- Joins a robot's shoulder to its elbow; 900 a year.
- Datum: centre of the shoulder joint face. x outward along the joint's axis, y forward, z to the elbow.
- Shoulder drive, x = 0: 16 M16 on Ø176, pilot Ø110, dowel Ø10 at z = 67. Peak 10.8 kN m.
- Elbow drive, x = 0, z = 1,000: 12 M12 on Ø200, 6 on Ø150, pilot Ø110, dowel Ø10 at z = 1,067. Peak 7.8 kN m.
- Forearm and load, 4.7 kN, hang in the plane x = −180.
- Counterbalance eye, 56 wide, at (67, −172, −30) on a Ø40 pin: 55 kN. Its rod, in a Ø116 bellows, swings about the pin from 42° above −y, down through −y, to 22° past −z.
- Stop blocks on x = 0: 100 × 50 at y 78, z 312 (125 kN); 90 × 32 at y 29, z 815 (70 kN).
- M8 gauge seats: (28, 243, −65), (25, 181, 1,048).
- Cable clamps: x = 186, z = 215 and 745, two M8 76 apart.
- Cover over the shoulder screws: Ø212 × 2, seated at x = 84, two M5 70 apart.
- Accessories: four M10 at x = 216, y = ±82, z = 290 and 382.
- The shoulder lifts this part, so weight counts.

The load hangs well to one side, so the link is twisted as well as bent. I make it a shell 218 mm deep, closed outside and open toward the joints, with crossed ribs inside. It tapers from a 222 mm hub radius to 166 mm, as the bending moment does.

A356, sand-cast and heat-treated to T6, keeps it light. One large core forms the pockets from the open side; the ribs are about 11 mm at their free edges and thicken by 1° of draft. Both joint faces and the rib edges are milled in one plane. Where the ribs meet the walls, the pocket floors and each other, the casting gets a 5 mm radius: in sharp corners it can tear as it cools and crack under load. The program leaves these radii out, to keep the solid simple. A note on the casting drawing orders them for every inner corner of the pockets, and the pattern shop cuts them into the core box.

The counterbalance pin sits in two cheeks. The shorter bore, with 15 mm of it on the pin, takes about 60% of 55 kN: 33,000 / (40 × 15) = 55 MPa. A heel and a web tie the cheeks to the shoulder's bolt ring. Each stop block has a pad on a rib that runs from wall to wall. A channel outside takes the cable tube.

The part in build123d (millimetres):

```python
"""Link arm. Here x counts from the robot's middle plane: the shoulder joint face, x = 0 in the brief, lies at x = 180."""

import math
from collections import namedtuple
from functools import cache
from build123d import *

X = Vector(1, 0, 0)
Z = Vector(0, 0, 1)
ORIGIN = Vector(0, 0, 0)
CUT, KEEP = Mode.SUBTRACT, Mode.INTERSECT
LINK = 1000
STOCK = 3
DRAFT = 1.5
CORE_DRAFT = 1
LEAD_IN = 0.8
SLIDE_FIT = 0.04
PITCH = {3: 0.5, 4: 0.7, 5: 0.8, 6: 1, 8: 1.25, 10: 1.5, 12: 1.75, 16: 2}
CLEARANCE = {3: 3.4, 4: 4.5, 5: 5.5, 6: 6.6, 8: 9, 10: 11, 12: 13.5, 16: 17.5}
Reducer = namedtuple("Reducer", "flange flange_t body body_l bolts count screw carrier race output face input ratio")
MAIN_GEAR = Reducer(556, 20, 380, 70, 504, 24, 16, 280, 26, 444, 40, 32, 185)
MAIN_OUTPUT_BOLTS = 176
PILOT_D = 110
DOWEL_D = 10
DOWEL_L = 20
MAIN_DOWEL_R = 67
STOP_R = {"A1": 257, "A2": 322, "A3": 187}
Stop = namedtuple("Stop", "length w h mitre ahead bolts screw screw_l dowel buffer_h buffer_l")  # ahead: degrees from the link arm's middle line to the block
STOPS = {"A2": Stop(100, 50, 85, 15, -14, 56, 16, 100, 20, 80, 80), "A3": Stop(90, 32, 70, 22, 9, 56, 12, 80, 16, 64, 65)}
STOP_DOWEL_L = 60
FEELER_REACH = 29
FEELER_GAP = 2
A2_SEAT = 140
LINK_LEFT, LINK_RIGHT, CHANNEL_X, CHANNEL_HALF = A2_SEAT + MAIN_GEAR.face, 398, 358, 54
HUB_R, ELBOW_R, HUB_FLOOR, ELBOW_FLOOR, HUB_COVER_D = 222, 166, 266, 262, 212
CRANK_Y, CRANK_Z, CRANK_PIN_D, CRANK_FLOOR, LUG_R, LUG_X = -172, -30, 40, 18, 60, 335
RIB_NODES, RIB_SPREAD, RIB_T = (230, 445, 608, 756, 864), (-86, 0, 46, 62, 66), 12
RIB_FROM, RIB_DEEP, RIB_TIP = 160, 260, 10  # the ribs thicken from their free edges by the core's draft
STOP_RIBS = {"A2": (20, RIB_DEEP), "A3": (16, 110)}  # thickness and depth
CLAMP_AT, CLAMP_X = (215, 745), 366
CLAMP_W = 96
CLAMP_L = 48
CLAMP_BOLTS = 76
BALANCER_X = 247
ROD_EYE_W = 56
Holes = namedtuple("Holes", "points out d depth kind pitch", defaults=(None,))  # kind: through, blind, flat, ream, dowel, bush, tap, tap through
Pocket = namedtuple("Pocket", "at out w h r rise mouth", defaults=(0,))  # mouth: how far above the floor a bore has its lead-in


def frame(at, out):
    """The plane at a point, looking along out; its y is up unless it lies level."""
    return Plane(at, x_dir=X if abs(out.Z) > 0.99 else Z.cross(out), z_dir=out)


def place(at, out, turn=0):
    return Location(frame(Vector(at), out)) * Rot(0, 0, turn)


def point(pose, at=ORIGIN):
    return (pose * Pos(Vector(at))).position


def polar(r, angle):
    return r * math.cos(math.radians(angle)), r * math.sin(math.radians(angle))


def circle(at, out, d, angles):
    """Points on a bolt circle; a count gives even steps that straddle the axes."""
    angles = [(k + 0.5) * 360 / angles for k in range(angles)] if isinstance(angles, int) else angles
    return [frame(Vector(at), out).from_local_coords(polar(d / 2, a)) for a in angles]


def seat(at, out, d, rise=STOCK + 1):
    return Pocket(Vector(at), out, d, d, d / 2, rise)


def bored(at, out, d, depth):
    """A fitting bore with a lead-in."""
    return Pocket(Vector(at), out, d, d, d / 2, depth, depth)


def dowel_hole(at, out, play=SLIDE_FIT, d=DOWEL_D):
    """A reamed hole for the dowel that clocks a joint, which is pressed into one side and slips into the other"""
    return Holes([Vector(at)], out, d + play, DOWEL_L / 2 + 1, "dowel")


def gauge_seat(name, at, out, wall, stock=STOCK + 1):
    """A spot face and a thread for a gauge cartridge, and the feeler's way through the wall."""
    face = {f"{name} face": Holes([at + out * stock], out, 24, stock, "flat")} if stock else {}
    if wall < 18:
        return {**face, name: Holes([at], out, 8, wall, "tap through")}
    return {**face, name: Holes([at], out, 8, 13, "tap"), f"{name} feeler way": Holes([at], out, 4, wall, "through")}


def shifted(points, by):
    return [Vector(p) + by for p in points]


def figure(plane, corners, grow=0):
    """A closed outline of (u, v) or (u, v, corner radius)."""
    with BuildSketch(plane) as sketch:
        turning = sum(a[0] * b[1] - a[1] * b[0] for a, b in zip(corners, [*corners[1:], corners[0]]))
        Polygon(*[c[:2] for c in (corners if turning > 0 else corners[::-1])], align=None)
        for u, v, r in (c for c in corners if len(c) > 2):
            fillet(sketch.vertices().sort_by_distance((u, v, 0))[0], r)
        if grow:
            offset(amount=grow)
    return sketch.sketch


def prism(plane, corners, amount, taper=0, mode=Mode.ADD, grow=0):
    return extrude(figure(plane, corners, grow), abs(amount), dir=plane.z_dir * math.copysign(1, amount), taper=taper, mode=mode)


def slab(at, out, w, h, r, amount, taper=0, mode=Mode.ADD):
    with BuildSketch(frame(Vector(at), out)) as sketch:
        if 2 * r >= max(w, h):
            Circle(r)
        elif r:
            RectangleRounded(w, h, r)
        else:
            Rectangle(w, h)
    return extrude(sketch.sketch, amount, taper=taper, mode=mode)


def rod(at, out, d, length, mode=Mode.ADD):
    return slab(at, out, d, d, d / 2, length, mode=mode)


def turned(profile, at=ORIGIN, out=Z, mode=Mode.ADD):
    """Revolves (radius, height) or (radius, height, corner radius) about out."""
    plane = frame(Vector(at), out)
    return revolve(figure(Plane(plane.origin, x_dir=plane.x_dir, z_dir=-plane.y_dir), profile), Axis(plane.origin, out), mode=mode)


def tap_drill(d, pitch=None):
    return round(d - (pitch or PITCH[d]) + 0.01, 1)


def hole_shape(holes):
    _, out, d, depth, kind, pitch = holes
    reamed, point_angle = kind in ("dowel", "bush"), 118 if kind == "bush" else 140
    mouth = [(d / 2 + LEAD_IN / 2, 0), (d / 2, -LEAD_IN / 2)] if reamed else [(d / 2, 0)]
    floor = [(0, -depth)]
    if reamed or kind in ("tap", "blind"):
        r, past = (tap_drill(d, pitch) / 2, 2 * (pitch or PITCH[d])) if kind == "tap" else (round(d - 0.3, 1) / 2, 1) if reamed else (d / 2, 0)
        floor = [*([(r, -depth), (r, -depth - past)] if past else []), (0, -depth - past - r / math.tan(math.radians(point_angle / 2)))]
    return turned([(0, 0), *mouth, (d / 2, -depth), *floor], ORIGIN, out, Mode.PRIVATE)


def pocket_shape(f):
    if not f.mouth:
        return slab(*f[:6], mode=Mode.PRIVATE)
    rim = [(f.r + LEAD_IN, z) for z in sorted({f.mouth, f.rise})]
    return turned([(0, 0), (f.r, 0), (f.r, f.mouth - LEAD_IN), *rim, (0, f.rise)], f.at, f.out, Mode.PRIVATE)


def machine(features):
    """Cuts a piece's faces and seats, then its holes."""
    pockets = [pocket_shape(f) for f in features.values() if isinstance(f, Pocket)]
    groups = [(f.points, hole_shape(f)) for f in features.values() if isinstance(f, Holes)]
    for tools in (pockets, [Pos(Vector(p)) * hole for points, hole in groups for p in points]):
        if tools:
            add(tools, mode=CUT)


def drafted(depth):
    """What one face of a rib or cored pocket gains over a depth."""
    return depth * math.tan(math.radians(CORE_DRAFT))


def side(x):
    return Plane.YZ.offset(x)


def across(y):
    """The plane (x, z) at y; it looks toward -y."""
    return Plane.XZ.offset(-y)


LUG_TOP = LINK_LEFT - 6
ELBOW_BOLTS = [(d, [group + a for group in (30, 150, 270) for a in spread]) for d, spread in ((200, (-22.5, -7.5, 7.5, 22.5)), (150, (-10, 10)))]


def elbow_bolts(at, out):
    return [p for d, angles in ELBOW_BOLTS for p in circle(at, out, d, angles)]


STOP_BLOCKS = {
    axis: Pos(Z * z) * Rot(turn + STOPS[axis].ahead, 0, 0) * place((LINK_LEFT, 0, STOP_R[axis]), -X) for axis, z, turn in (("A2", 0, 0), ("A3", LINK, 180))}
GAUGE_X, A2_GAUGE_ANGLE, A3_GAUGE_ANGLE = LINK_LEFT - 1 + FEELER_REACH, -15, 15
A2_GAUGE = Vector(GAUGE_X, *polar(MAIN_GEAR.bolts / 2, A2_GAUGE_ANGLE))  # over its notch when the link arm is upright
A3_GAUGE = Vector(LUG_TOP + FEELER_GAP + FEELER_REACH, *polar(STOP_R["A3"], A3_GAUGE_ANGLE)) + Z * LINK  # over its notch when the forearm is square to it
SHOULDER_SEATS, ELBOW_SEATS = circle((HUB_FLOOR - 24, 0, 0), X, MAIN_OUTPUT_BOLTS, 16), elbow_bolts((ELBOW_FLOOR - 13, 0, LINK), X)
LINK_ARM = {
    "shoulder face": seat((LINK_LEFT, 0, 0), -X, 470),
    "shoulder pilot": bored((LINK_LEFT + 8, 0, 0), -X, PILOT_D, 8),
    "elbow face": seat((LINK_LEFT, 0, LINK), -X, 340),
    "elbow pilot": bored((LINK_LEFT + 8, 0, LINK), -X, PILOT_D, 8),
    "rib face": Pocket(Vector(LINK_LEFT, 0, LINK / 2), -X, 560, 1200, 40, STOCK + 1),
    "shoulder dowel": dowel_hole((LINK_LEFT, 0, MAIN_DOWEL_R), -X),
    "elbow dowel": dowel_hole((LINK_LEFT, 0, LINK + MAIN_DOWEL_R), -X),
    **{f"{axis} stop bolts": Holes([point(STOP_BLOCKS[axis], X * s * stop.bolts / 2) for s in (-1, 1)], -X, stop.screw, 33, "tap") for axis, stop in STOPS.items()},
    **{f"{axis} stop dowel": Holes([STOP_BLOCKS[axis].position], -X, stop.dowel, STOP_DOWEL_L / 2 + 1, "dowel") for axis, stop in STOPS.items()},
    **gauge_seat("A2 gauge", A2_GAUGE, X, A2_GAUGE.X - LINK_LEFT),
    **gauge_seat("A3 gauge", A3_GAUGE, X, A3_GAUGE.X - LINK_LEFT),
    "cover recess": seat((HUB_FLOOR - 2, 0, 0), X, HUB_COVER_D + 1, 4),
    "shoulder counterbores": Holes(shifted(SHOULDER_SEATS, X * 24), X, 31, 24, "flat"),
    "shoulder bolts": Holes(circle((LINK_LEFT, 0, 0), X, MAIN_OUTPUT_BOLTS, 16), -X, CLEARANCE[16], SHOULDER_SEATS[0].X - LINK_LEFT, "through"),
    "cover screws": Holes(circle((HUB_FLOOR - 2, 0, 0), X, 70, (0, 180)), X, 5, 12, "tap through"),
    "elbow counterbores": Holes(shifted(ELBOW_SEATS, X * 14), X, 25, 14, "flat"),
    "elbow bolts": Holes(elbow_bolts((LINK_LEFT, 0, LINK), X), -X, CLEARANCE[12], ELBOW_SEATS[0].X - LINK_LEFT, "through"),
    "elbow centre": seat((ELBOW_FLOOR - 2, 0, LINK), X, 124, 3),
    "lug face": seat((LUG_X - 2, CRANK_Y, CRANK_Z), X, 70),
    "crank bore": bored((LINK_LEFT + CRANK_FLOOR, CRANK_Y, CRANK_Z), X, CRANK_PIN_D, LUG_X - 2 - LINK_LEFT - CRANK_FLOOR),
    "crank screw": Holes([Vector(LINK_LEFT, CRANK_Y, CRANK_Z)], -X, 10, CRANK_FLOOR + STOCK, "tap through"),
    **{f"clamp seat {k + 1}": Pocket(Vector(CLAMP_X, 0, z), X, CLAMP_W + 8, CLAMP_L + 12, 10, 34) for k, z in enumerate(CLAMP_AT)},
    "clamp bolts": Holes([Vector(CLAMP_X, s * CLAMP_BOLTS / 2, z) for z in CLAMP_AT for s in (-1, 1)], X, 8, 18, "tap"),
    "accessory faces": Holes([Vector(LINK_RIGHT + 1, s * 82, z) for s in (-1, 1) for z in (290, 382)], X, 26, 3, "flat"),
    "accessory threads": Holes([Vector(LINK_RIGHT - 2, s * 82, z) for s in (-1, 1) for z in (290, 382)], X, 10, 16, "tap through"),
}
HUB_RECESS = [(-40, 178, 20), (-108, 70, 100), (-108, -300), (170, -300), (150, -90, 30), (178, 20, 90), (110, 130, 100), (40, 178, 20)]
ELBOW_RECESS = [(-70, 930), (-35, 790, 20), (35, 790, 20), (105, 960, 30), (220, 1000), (220, 1200), (30, 1200)]
ROD_SLOT, ROD_SLOT_X = [(-300, 140), (-124, 2, 45), (-118, -50, 100), (-30, -260), (-300, -260)], BALANCER_X - ROD_EYE_W / 2 - 3
ROD_SLOT_W = ROD_EYE_W + 8
BELLOWS_WAY = [(-240, -112), (-145, -106), (-98, -86, 15), (-64, -122, 30), (-14, -248), (-240, -248)]  # room for the counterbalance's bellows when the link arm is level
CRANK_HEEL, HEEL_SLOPE = [(-116, 10), (-116, -100), (-52, -124), (-40, -100)], [(HUB_FLOOR - 4, 20), (HUB_FLOOR - 4, -124), (316, -50, 40), (316, 20)]
CRANK_WEB = [(-90, 44), (-128, 44), (-160, -10), (-160, -110), (-48, -134), (-36, -96)]


def link_outline(x, hub, waists, elbow):
    """The link arm's outline at x: two hub radii, and its half widths at 300, 600 and 850."""
    with BuildSketch(side(x)) as sketch:
        with BuildLine():
            for s in (-1, 1):
                Spline((s * hub, 0), *[(s * w, z) for w, z in zip(waists, (300, 600, 850))], (s * elbow, LINK), tangents=[(0, 1), (0, 1)])
            ThreePointArc((-hub, 0), (0, -hub), (hub, 0))
            ThreePointArc((-elbow, LINK), (0, LINK + elbow), (elbow, LINK))
        make_face()
    return sketch.sketch


def link_crown(less=0):
    """Seen from the front, the link thins toward both ends."""
    top = [(290, -240), (LUG_X, 0, 400), (LINK_RIGHT, 230, 300), (LINK_RIGHT, 800, 600), (362, 1020, 400), (318, 1170)]
    prism(across(300), [(100, -240), *[(c[0] - less, *c[1:]) for c in top], (100, 1170)], 600, mode=KEEP)


@cache
def link_body():
    with BuildPart() as heel:
        prism(side(HUB_FLOOR - 2), CRANK_HEEL, 60, 2)
        prism(across(0), HEEL_SLOPE, 130, mode=KEEP)
        turned([(0, 0), (HUB_COVER_D / 2 + 3, 0), (HUB_COVER_D / 2 + 5, 60), (0, 60)], X * (HUB_FLOOR - 2), X, CUT)
    with BuildPart() as p:
        loft([link_outline(LINK_LEFT - STOCK, HUB_R, (187, 157, 150), ELBOW_R), link_outline(LINK_RIGHT + 2, 196, (114, 106, 120), 154)], ruled=True)
        link_crown()
        fillet([e for e in p.edges() if e.bounding_box().min.X > 280], 9)
        turned([(0, 0), (LUG_R + 4, 0), (LUG_R, LUG_X - LINK_LEFT + STOCK + 1, 6), (0, LUG_X - LINK_LEFT + STOCK + 1)], (LINK_LEFT - STOCK, CRANK_Y, CRANK_Z), X)
        for at, centre in ((A2_GAUGE, ORIGIN), (A3_GAUGE, Z * LINK)):  # zeroing lugs
            sole = Plane((LINK_LEFT - STOCK, at.Y, at.Z), x_dir=at - centre - X * at.X, z_dir=X)
            prism(sole, [(-56, -22), (16, -16, 12), (16, 16, 12), (-56, 22)], at.X - LINK_LEFT + 2 * STOCK, 2)
        slab((CHANNEL_X, 0, LINK / 2), X, 2 * CHANNEL_HALF, 860, 10, 60, -6, CUT)
        prism(side(HUB_FLOOR), HUB_RECESS, 150, -2, CUT)
        add(heel.part)
        turned([(0, 0), (116, 0, 5), (128, 140), (0, 140)], (ELBOW_FLOOR, 0, LINK), X, CUT)
        prism(side(ELBOW_FLOOR + 6), ELBOW_RECESS, 140, -3, CUT)
        for z in CLAMP_AT:
            slab((CHANNEL_X - 2, 0, z), X, 2 * CHANNEL_HALF + 12, CLAMP_L + 4, 4, CLAMP_X + STOCK - CHANNEL_X + 2, 3)
    return p.part


@cache
def link_rooms():
    """The pockets between the crossed ribs and in the hubs, and the slot for the rod eye."""
    # The pockets' inner corners are sharp here; the casting drawing orders a 5 mm radius in all of them
    with BuildPart() as p:
        loft([link_outline(LINK_LEFT - 10, HUB_R - 13, (175, 145, 137), ELBOW_R - 13), link_outline(LINK_RIGHT + 2, 182, (99, 91, 106), 140)], ruled=True)
        link_crown(16)
        flare = -CORE_DRAFT
        slab((CHANNEL_X - 14, 0, LINK / 2), X, 2 * CHANNEL_HALF + 28, 900, 0, 80, flare, CUT)
        slab((CHANNEL_X - 22, 0, CLAMP_AT[1]), X, 2 * CHANNEL_HALF, 30, 0, 20, flare, CUT)
        prism(side(HUB_FLOOR - 14), HUB_RECESS, 160, flare, CUT, grow=16)
        prism(side(HUB_FLOOR - 14), [(-250, -250), (250, -250), (250, 110), (70, 110), (70, 196), (-70, 196), (-70, 16), (-250, 16)], 160, flare, CUT)
        prism(side(ELBOW_FLOOR - 14), [(-200, 910), (-104, 910), (-78, 884), (-60, RIB_NODES[3]), (60, RIB_NODES[3]), (103, 904), (200, 904), (200, 1200), (-200, 1200)], 160, flare, CUT)
        prism(side(ROD_SLOT_X - RIB_T), ROD_SLOT, ROD_SLOT_W + 2 * RIB_T, flare, CUT, grow=RIB_T)
        prism(side(RIB_FROM), BELLOWS_WAY, 180, flare, CUT, grow=RIB_TIP)
        slab((RIB_FROM, CRANK_Y - 12, CRANK_Z - 2), X, 76, 76, 38, 60, flare, CUT)
        prism(side(RIB_FROM), CRANK_WEB, 110, flare, CUT)
        for axis, block in STOP_BLOCKS.items():  # a pad for each stop block, on a rib from wall to wall
            stop, (thick, deep) = STOPS[axis], STOP_RIBS[axis]
            pad = [(u * (stop.length / 2 + 10), v * (stop.w / 2 + 1), 8) for u, v in ((-1, -1), (1, -1), (1, 1), (-1, 1))]
            prism(Plane(block).offset(LINK_LEFT - RIB_FROM), pad, -66, flare, CUT)
            slab((RIB_FROM, 0, block.position.Z), X, 500, thick, 0, deep, flare, CUT)
        for z in RIB_NODES:
            slab((RIB_FROM, 0, z), X, 500, RIB_TIP, 0, RIB_DEEP, flare, CUT)
        for s in (-1, 1):
            line = [(s * y, z) for y, z in zip(RIB_SPREAD, RIB_NODES)]
            prism(side(RIB_FROM), [*[(y - RIB_TIP / 2, z) for y, z in line], *[(y + RIB_TIP / 2, z) for y, z in line[::-1]]], RIB_DEEP, flare, CUT)
        for z, inner, reach, angles in ((0, 68, 250, (-90, -40, 10, 65, 115)), (LINK, 59, 160, (30, 90, 150, 240, 300))):  # bolt ring and spokes
            turned([(inner, 0), (113, 0), (113 + drafted(110), 110), (inner - drafted(110), 110)], (RIB_FROM, 0, z), X, CUT)
            for angle in angles:
                spoke = [(100, -RIB_TIP / 2), (reach, -RIB_TIP / 2), (reach, RIB_TIP / 2), (100, RIB_TIP / 2)]
                prism(Plane((RIB_FROM, 0, z), x_dir=(0, *polar(1, angle)), z_dir=X), spoke, 110, flare, CUT)
            turned([(50, RIB_FROM), (80, RIB_FROM), (80, LINK_LEFT + 16), (50, LINK_LEFT + 16)], Z * z, X, CUT)
    with BuildPart() as slot:
        prism(side(ROD_SLOT_X), ROD_SLOT, ROD_SLOT_W)
        prism(side(LINK_LEFT + 8), BELLOWS_WAY, 145, DRAFT)
        rod((LINK_LEFT + CRANK_FLOOR + STOCK, CRANK_Y, CRANK_Z), X, CRANK_PIN_D - 2 * STOCK, 180)
    return [p.part, slot.part]


@cache
def link_arm_casting():
    with BuildPart() as p:
        add(link_body())
        for room in link_rooms():
            add(room, mode=CUT)
    return p.part


with BuildPart() as p:
    add(link_arm_casting())
    machine(LINK_ARM)

result = p.part
```
